A 600 kg hoist hangs from its trolley on a single cross pin. Two lugs on the hoist, each 8 mm thick and bored 25 mm, stand 30 mm apart; between them sits the trolley's boss, 29 mm long with the same bore. The pin carries 6.6 kN and lets the hoist swing about 7 degrees each way. A fitter must be able to draw it out from one side with hand tools, in a dry hall. One is needed per hoist, 300 a year.

The whole load hangs on this pin, so I want ample strength and a positive hold at both ends. It is turned from 42CrMo4 bar and zinc plated.

The shank is 24.9 mm, which slides into the 25 mm bores with room for the plating. If the whole 6.6 kN acted at mid-span between the lugs' centres, 38 mm apart, the moment would be 63 N m and the stress about 41 MPa.

A head 32 mm across and 4 mm thick stops the pin on one side. On the other, a circlip groove starts 46.2 mm from the head, which leaves 0.2 mm of play over the lugs. The groove is outside the loaded length. Another 3.7 mm of shank backs the ring, and 1 mm chamfers help the pin through three bores in line.

CAD program (CadQuery, mm):

```python
"""Hanger pin."""

import cadquery as cq

RAIL_X = 20  # the rail's middle, from the middle of the hoist's housing; it cancels out of the pin's length
TROLLEY_T = 12
PIN_D = 25
LUG_T = 8
LUG_PLAY = 0.5
PIN_BOSS_Z = (-2.5, TROLLEY_T + 14.5)


def length(span):
    return span[1] - span[0]


CIRCLIPS = {16: 15.4, 20: 19, 25: 23.9}  # snap ring SW 16, then DIN 471: shaft and groove
CIRCLIP_GROOVE = 1.3


LUG_X = (RAIL_X - TROLLEY_T / 2 + PIN_BOSS_Z[0] - LUG_PLAY - LUG_T, RAIL_X - TROLLEY_T / 2 + PIN_BOSS_Z[1] + LUG_PLAY)
HANGER_GRIP = length(LUG_X) + LUG_T + 0.2

groove = (
    cq.Workplane("XY", origin=(0, 0, HANGER_GRIP))
    .circle((PIN_D + 1) / 2)
    .circle(CIRCLIPS[PIN_D] / 2)
    .extrude(CIRCLIP_GROOVE)
)

result = (
    cq.Workplane("XY", origin=(0, 0, -4))
    .circle(32 / 2)
    .extrude(4)
    .faces(">Z")
    .workplane()
    .circle((PIN_D - 0.1) / 2)
    .extrude(HANGER_GRIP + 5)
    .faces("<Z or >Z")
    .edges()
    .chamfer(1)
    .cut(groove)
)
```
